This core of a servo's case holds motor, sensor and gear pins in line and stops the output; places count from the centre pin, which stands in a 5 mm bush, and heights from the gear floor. At 12.75 mm toward one end sits the motor (24×25.5, boss 6.15, M2 holes at ±8.5), face at −3.05, whose 4.74 pinion reaches +2.25 and drives a 21.96 wheel round the centre pin; over it, at 14, a 3 mm pin starts at +4.55, its gear resting at +8.1 with a 9.4 skirt. At 15.75 the other way come a 13×5 bearing from −5.3, a 13 mm potentiometer, face at −10.3, lugs at −11.8 with 2.2 screws at ±9, a 25.2 wide board at −19.2, and a 3 mm pin on 8 mm radius to stop 97 degrees either side of outward against 367 N; covers close at +2.1 and −25.4 under 2.9 screws on 52×22, centred 0.75 mm toward the bearing; at that end the lower seam halves a 7×4 notch for the lead's grommet; the bay is 60×30, yearly 5,000.

So many seats in fixed relation belong in one piece, and 5,000 a year carries a mould. I use PA6-GF30 for its stiffness, with 1.8 mm walls and half a degree of draft.

The outer pin needs a foot where the motor pinion already stands. A tower 8.8 mm across bridges the pinion and goes up inside the gear's 9.4 skirt. Its side is cut back to 0.3 mm outside the 21.96 wheel, so that the wheel drops straight down, and a window lets the teeth meet. The motor's boss sits in a 6.17 seat without draft, because that seat sets the first mesh's centres.

Under the deck, a curved wall runs round the motor's inner side and a tube takes the bearing, with the potentiometer centred in its mouth. Two ribs on the deck, 3.4 mm thick, have hollows that cradle the stop pin. A 1.8 mm strut runs from each to the side wall, so the 367 N doesn't bend the rib alone. Four ledges meet the board.

The part in CadQuery (millimetres):

```python
"""Middle case. The origin is the middle of the case's plan, at the servo's underside: the centre pin stands at x = -0.75, and the gear floor lies at z = 32.4."""

import math
import cadquery as cq

LENGTH = 59
WIDTH = 29
CORNER_R, WALL, DRAFT = 1.5, 1.8, 0.5
LOWER_SEAM, UPPER_SEAM, SEAM_BREAK = 7, 34.5, 0.2
SKIRT = 0.85
LIP_H = 1.2
PILOT_PLAY = 0.02
SCREW_X, SCREW_Y = 26, 11
SCREW_BOSS_R = 2.9
SCREW_CLEAR = 3.1
RIB, ROOT_R, LEAD_IN = 1.2, 0.5, 0.3  # ribs, inside corners and lead-in chamfers
DECK = 32.4  # top of the gear deck
DECK_UNDER = DECK - WALL
POCKET_PLAY, POCKET_WALL, POCKET_END, POCKET_BACK, POCKET_FRONT = 0.2, 1.5, 10, 2.8, 7.7  # motor pocket
TOWER_D, TOWER_TOP, TOWER_ROOF, PINION_ROOM_D = 8.8, 40.5, 35.2, 5.6  # bridges the motor pinion
GEAR_1_ROOM = 0.3  # between gear 1 and the tower, all the way down
STOP_FACE, STOP_T, STOP_FROM, STOP_TO = 1.1, 3.4, 6, (11.5, 12.9)  # two ribs on the deck cradle the stop pin; below the lip they run into the wall
STRUT_ANGLE, STRUT_FROM = 50, -4.5  # a strut backs each stop rib against the wall, on a tangent to gear 1's room
BOARD_REST_X, BOARD_REST_Y, BOARD_REST_T = (3, 20), 10.8, 1.5  # the board's ledges


class Teeth:
    def __init__(self, module, count, shift):
        self.module, self.count, self.shift = module, count, shift


MOTOR_PINION, WHEEL_1 = Teeth(0.3, 13, 0.4), Teeth(0.3, 72, -0.4)
PINION_1, WHEEL_2 = Teeth(0.4, 14, 0.4), Teeth(0.4, 56, -0.4)
PINION_3, OUTPUT_WHEEL = Teeth(0.7, 12, 0.3), Teeth(0.7, 33, -0.3)
OUTPUT_X = 15
CENTRE_X = OUTPUT_X - PINION_3.module * (PINION_3.count + OUTPUT_WHEEL.count) / 2
OUTER_X = CENTRE_X - PINION_1.module * (PINION_1.count + WHEEL_2.count) / 2
MOTOR_X = CENTRE_X - MOTOR_PINION.module * (MOTOR_PINION.count + WHEEL_1.count) / 2
TRAVEL = 97
EDGE = 0.15
END_PLAY = 0.1
PIN_D = 3
OUTER_PIN_L = 12
FLOAT = 3 * END_PLAY
FACE_GAP = 0.8  # between gears that overlap and turn at different speeds; 0.4 is left when both float toward each other
BUSH_D = 5
BUSH_L = 2.5
BUSH_BOSS_D = 8
BUSH_FLOOR = 0.9
WHEEL_1_W, WHEEL_2_W, WHEEL_3_W, OUTPUT_WHEEL_W = 1.5, 2, 3, 5.5
PINION_1_W = WHEEL_2_W + 2 * FACE_GAP - END_PLAY
PINION_3_W = 5.7
DECK_BUSH_Z = DECK + 0.35 - BUSH_L
GEAR_1_Z = DECK_BUSH_Z + BUSH_L + END_PLAY
GEAR_3_Z = GEAR_1_Z + WHEEL_1_W + PINION_1_W + END_PLAY
WHEEL_3_Z = GEAR_3_Z + PINION_3_W
COVER_BUSH_Z = WHEEL_3_Z + WHEEL_3_W + END_PLAY
OUTER_PIN_Z = COVER_BUSH_Z + BUSH_L - FLOAT - OUTER_PIN_L
OUTPUT_WHEEL_Z = WHEEL_3_Z - FACE_GAP - OUTPUT_WHEEL_W
LOWER_BEARING = (6, 13, 5)
RING_SHARE = 0.325
SEAT_PRESS = 0.06
LOWER_BEARING_Z = DECK - LEAD_IN - LOWER_BEARING[2]
SHAFT_FOOT = 1.6
OUTPUT_Z = LOWER_BEARING_Z - SHAFT_FOOT
STOP_PIN_R = 8
STOP_TOP = OUTPUT_WHEEL_Z - 0.5
COUPLER_H = 3
COUPLER_FLOAT = 0.3
COUPLER_Z = OUTPUT_Z - COUPLER_FLOAT - COUPLER_H
MOTOR_D = 24
MOTOR_BOSS_D = 6.15
MOTOR_BOSS_L = 1.5
MOTOR_SCREW_Y = 8.5
MOTOR_THREAD = 2
MOTOR_Z = DECK_BUSH_Z - BUSH_FLOOR  # its front face
MOTOR_SEAT_D = MOTOR_BOSS_D + 0.02  # without draft: it sets the first mesh's centres
POT_D = 13
POT_PILOT_H = 1.5
POT_SCREW_Y = 9
POT_BOSS_D = 4.6
POT_SCREW_PILOT = 1.75
POT_Z = COUPLER_Z - END_PLAY  # its face
POT_LUG_Z = POT_Z - POT_PILOT_H
BOARD_Z = 12
BOARD_T = 1.2
GROMMET_W = 7
GROMMET_H = 4


def lean(height, angle=DRAFT):
    """How far a drafted wall moves over that height."""
    return height * math.tan(math.radians(angle))


def polar(radius, degrees):
    return radius * math.cos(math.radians(degrees)), radius * math.sin(math.radians(degrees))


def level(z, x=0, y=0):
    return cq.Workplane("XY", origin=(x, y, z))


def case_plan(inset=0):
    """The case's outline, drawn in by inset."""
    return cq.Sketch().rect(LENGTH - 2 * inset, WIDTH - 2 * inset).vertices().fillet(max(CORNER_R - inset, 0.6))


def room_plan(inset, corner, root):
    """The room inside the walls and between the four screw bosses."""
    x, y = SCREW_X - corner, SCREW_Y - corner
    at_bosses = cq.selectors.BoxSelector((-x - 0.01, -y - 0.01, -1), (x + 0.01, y + 0.01, 1))
    return (
        cq.Sketch()
        .rect(LENGTH - 2 * inset, 2 * y)
        .rect(2 * x, WIDTH - 2 * inset)
        .clean()
        .vertices(-at_bosses)
        .fillet(root)
        .reset()
        .vertices(at_bosses)
        .fillet(corner)
    )


def drafted_room(z, height, inset=WALL, corner=SCREW_BOSS_R, angle=DRAFT):
    """The room's plan laid at z and drawn up or down by height; its sides lean in by angle."""
    shift = lean(abs(height), angle)
    near = room_plan(inset, corner, 2 * ROOT_R)
    far = room_plan(inset + shift, corner + shift, 2 * ROOT_R - shift)
    return level(z).placeSketch(near, far.moved(cq.Location(cq.Vector(0, 0, height)))).loft(ruled=True)


def turned(outline, x, y=0):
    """A solid round piece about (x, y), from the outer line (r, z) of its half section."""
    section = [(0, outline[0][1]), *outline, (0, outline[-1][1])]
    return cq.Workplane("XZ", origin=(x, y, 0)).polyline(section).close().revolve(360, (0, 0, 0), (0, 1, 0))


def ring_t(bearing):
    """How thick each ring of a ball bearing is."""
    return RING_SHARE * (bearing[1] - bearing[0]) / 2


def tip_d(teeth):
    return teeth.module * (teeth.count + 2 + 2 * teeth.shift)


MIDDLE_FLARE = lean(UPPER_SEAM - LOWER_SEAM)  # it widens toward its open end


def stop_ribs():
    """The ribs behind the stop pin's places at the ends of its travel, from the lower bearing outward, and their struts."""
    height, lip_top = STOP_TOP - DECK, UPPER_SEAM + LIP_H
    bearing_room = LOWER_BEARING[1] / 2 + LEAD_IN
    pin_x, pin_y = polar(STOP_PIN_R, TRAVEL)
    rib = (
        cq.Workplane(cq.Plane(origin=(OUTPUT_X, 0, DECK), xDir=(*polar(1, TRAVEL), 0), normal=(0, 0, 1)))
        .moveTo(STOP_FROM, STOP_FACE)
        .rect(WIDTH / 2, STOP_T, centered=False)
        .extrude(height, taper=1)
        .cut(turned([(bearing_room, DECK), (bearing_room + lean(height, 1), STOP_TOP)], OUTPUT_X))
    )
    strut = (
        cq.Workplane(cq.Plane(origin=(CENTRE_X, 0, DECK), xDir=(*polar(1, STRUT_ANGLE), 0), normal=(0, 0, 1)))
        .moveTo(tip_d(WHEEL_1) / 2 + GEAR_1_ROOM, STRUT_FROM)
        .rect(WALL, WIDTH / 2, centered=False)
        .extrude(height, taper=1)
    )
    reach = (
        level(DECK)
        .rect(LENGTH, 2 * STOP_TO[0])
        .extrude(height, taper=1)
        .union(level(DECK).rect(LENGTH, 2 * STOP_TO[1]).extrude(lip_top - DECK, taper=1))
    )
    stop = rib.union(strut).intersect(reach).cut(level(DECK, OUTPUT_X + pin_x, pin_y).circle(PIN_D / 2).extrude(height))
    return stop.union(stop.mirror("XZ"))


def middle_case_skin():
    """The middle case's outside with the top of the gear deck, solid."""
    lip_top, seat_r = UPPER_SEAM + LIP_H, (LOWER_BEARING[1] - SEAT_PRESS) / 2
    # carries the outer pin, and is cut back for gear 1
    clear = tip_d(WHEEL_1) / 2 + GEAR_1_ROOM
    tower = turned([(TOWER_D / 2, DECK), (TOWER_D / 2 - lean(TOWER_TOP - DECK, 1), TOWER_TOP)], OUTER_X).cut(
        turned([(clear, DECK), (clear + lean(TOWER_TOP - DECK), TOWER_TOP)], CENTRE_X)
    )
    skin = (
        level(LOWER_SEAM)
        .placeSketch(case_plan(-MIDDLE_FLARE))
        .extrude(UPPER_SEAM - LOWER_SEAM, taper=DRAFT)
        .faces(">Z")
        .edges()
        .chamfer(SEAM_BREAK)
    )
    # Lip and recessed deck
    lip = (
        level(UPPER_SEAM)
        .placeSketch(case_plan(SKIRT + 0.1 + PILOT_PLAY))
        .extrude(LIP_H, taper=DRAFT)
        .faces(">Z")
        .edges()
        .chamfer(LEAD_IN)
    )
    recess = drafted_room(lip_top, DECK - lip_top, WALL + 0.1, angle=1).faces("<Z").edges().fillet(ROOT_R)
    skin = skin.union(lip).cut(recess).union(tower).union(stop_ribs())
    # Seats of the lower bearing, of the outer pin and of the centre pin's bush
    bearing_seat = [(seat_r, LOWER_BEARING_Z), (seat_r, DECK - LEAD_IN), (seat_r + LEAD_IN, DECK)]
    bush_top = DECK + 0.2
    bush_seat = [(BUSH_D / 2, DECK_BUSH_Z), (BUSH_D / 2, bush_top - LEAD_IN), (BUSH_D / 2 + LEAD_IN, bush_top)]
    return (
        skin.cut(turned(bearing_seat, OUTPUT_X))
        .copyWorkplane(level(TOWER_TOP, OUTER_X))
        .cskHole(PIN_D, PIN_D + 2 * EDGE, 90, TOWER_TOP - OUTER_PIN_Z)
        .union(level(DECK, CENTRE_X).circle(BUSH_BOSS_D / 2).extrude(0.2))
        .cut(turned(bush_seat, CENTRE_X))
    )


def middle_case_room():
    """All that is hollow under the deck, and the holes through it."""
    pocket_r, inside = MOTOR_D / 2 + POCKET_PLAY, WIDTH / 2 - WALL
    tube_r, land_r = LOWER_BEARING[1] / 2 + WALL, LOWER_BEARING[1] / 2 - ring_t(LOWER_BEARING) + 0.1
    room = (
        drafted_room(LOWER_SEAM, DECK_UNDER - LOWER_SEAM, WALL - MIDDLE_FLARE, SCREW_BOSS_R - 0.1)
        .faces(">Z")
        .edges()
        .fillet(ROOT_R)
        .union(level(LOWER_SEAM).placeSketch(case_plan(SKIRT - MIDDLE_FLARE)).extrude(LIP_H, taper=DRAFT))
    )

    # Round wall of the motor's pocket; the wires pass under it
    depth = DECK_UNDER - POCKET_END
    outer_r = pocket_r + POCKET_WALL
    front = level(DECK_UNDER, MOTOR_X - POCKET_BACK + WIDTH / 2).rect(WIDTH, WIDTH).extrude(-depth, taper=DRAFT)
    pocket = (
        level(DECK_UNDER, MOTOR_X)
        .rect(2 * POCKET_FRONT, 2 * (inside + 1.2))
        .extrude(-depth, taper=DRAFT)
        .union(turned([(outer_r, DECK_UNDER), (outer_r - lean(depth), POCKET_END)], MOTOR_X))
        .intersect(front)
        .cut(turned([(pocket_r, DECK_UNDER), (pocket_r + lean(depth), POCKET_END)], MOTOR_X))
    )
    room = room.cut(pocket)

    # Pad that the motor is drawn against, and the boss under the centre bush
    depth = DECK_UNDER - MOTOR_Z
    shift = lean(depth, 1)
    pad_r, lug_d = MOTOR_SEAT_D / 2 + WALL, 2 * MOTOR_THREAD + 0.6
    pad = (
        level(DECK_UNDER, MOTOR_X)
        .slot2D(2 * MOTOR_SCREW_Y + lug_d, lug_d, 90)
        .workplane(offset=-depth)
        .slot2D(2 * MOTOR_SCREW_Y + lug_d - 2 * shift, lug_d - 2 * shift, 90)
        .loft(ruled=True)
        .union(turned([(pad_r, DECK_UNDER), (pad_r - shift, MOTOR_Z)], MOTOR_X))
    )
    bush_boss = turned([(BUSH_BOSS_D / 2, DECK_UNDER), (BUSH_BOSS_D / 2 - shift, MOTOR_Z)], CENTRE_X)
    room = room.cut(pad).cut(bush_boss)

    # Tube round the lower bearing and the coupler; its mouth centres the potentiometer, between two screw bosses
    depth = DECK_UNDER - POT_LUG_Z
    tube = (
        level(DECK_UNDER, OUTPUT_X)
        .rect(RIB + 0.2, 2 * (inside + 0.6))
        .extrude(-depth, taper=DRAFT)
        .union(turned([(tube_r, DECK_UNDER), (tube_r - lean(depth), POT_LUG_Z)], OUTPUT_X))
    )
    for y in (POT_SCREW_Y, -POT_SCREW_Y):
        tube = tube.union(turned([(POT_BOSS_D / 2, DECK_UNDER), (POT_BOSS_D / 2 - lean(depth), POT_LUG_Z)], OUTPUT_X, y))
    mouth = POT_D / 2 + 0.05
    bore = [(mouth + LEAD_IN, POT_LUG_Z), (mouth, POT_LUG_Z + LEAD_IN), (mouth - lean(POT_PILOT_H), POT_Z + END_PLAY), (land_r + 0.05, POT_Z + 1),
            (land_r, LOWER_BEARING_Z)]
    room = room.cut(tube).union(turned(bore, OUTPUT_X))
    pilot_r = POT_SCREW_PILOT / 2
    for y in (POT_SCREW_Y, -POT_SCREW_Y):
        room = room.union(turned([(pilot_r, POT_LUG_Z), (pilot_r - lean(depth), DECK_UNDER)], OUTPUT_X, y))
        room = room.union(turned([(pilot_r + LEAD_IN, POT_LUG_Z), (pilot_r - LEAD_IN, POT_LUG_Z + 2 * LEAD_IN)], OUTPUT_X, y))

    # Four ledges for the board
    ledge_end = inside + 0.8
    ledge_y = (BOARD_REST_Y + ledge_end) / 2
    ledges = (
        level(DECK_UNDER)
        .pushPoints([(x, y) for x in BOARD_REST_X for y in (ledge_y, -ledge_y)])
        .rect(BOARD_REST_T, ledge_end - BOARD_REST_Y)
        .extrude(BOARD_Z + BOARD_T - DECK_UNDER, taper=DRAFT)
    )
    room = room.cut(ledges)

    # Holes: motor boss and pinion, motor screws, case screws
    seat_r, seat_top = MOTOR_SEAT_D / 2, MOTOR_Z + MOTOR_BOSS_L + LEAD_IN
    motor_hole = [(seat_r + LEAD_IN, MOTOR_Z), (seat_r, MOTOR_Z + LEAD_IN), (seat_r, seat_top),
                  (PINION_ROOM_D / 2 + lean(TOWER_ROOF - seat_top), seat_top), (PINION_ROOM_D / 2, TOWER_ROOF)]
    room = room.union(turned(motor_hole, MOTOR_X))
    for y in (MOTOR_SCREW_Y, -MOTOR_SCREW_Y):
        room = room.union(turned([(MOTOR_THREAD / 2 + 0.15, MOTOR_Z), (MOTOR_THREAD / 2 + 0.1, DECK)], MOTOR_X, y))
    screw_hole = [(SCREW_CLEAR / 2 + MIDDLE_FLARE, LOWER_SEAM + LIP_H), (SCREW_CLEAR / 2, UPPER_SEAM + LIP_H)]
    for x in (SCREW_X, -SCREW_X):
        for y in (SCREW_Y, -SCREW_Y):
            room = room.union(turned(screw_hole, x, y))

    # Upper half of the lead's notch
    notch = level(LOWER_SEAM, LENGTH / 2).rect(4 * WALL, GROMMET_W).extrude(GROMMET_H / 2, taper=3)
    return room.union(notch)


def make_middle_case():
    return middle_case_skin().cut(middle_case_room())


result = make_middle_case()
```
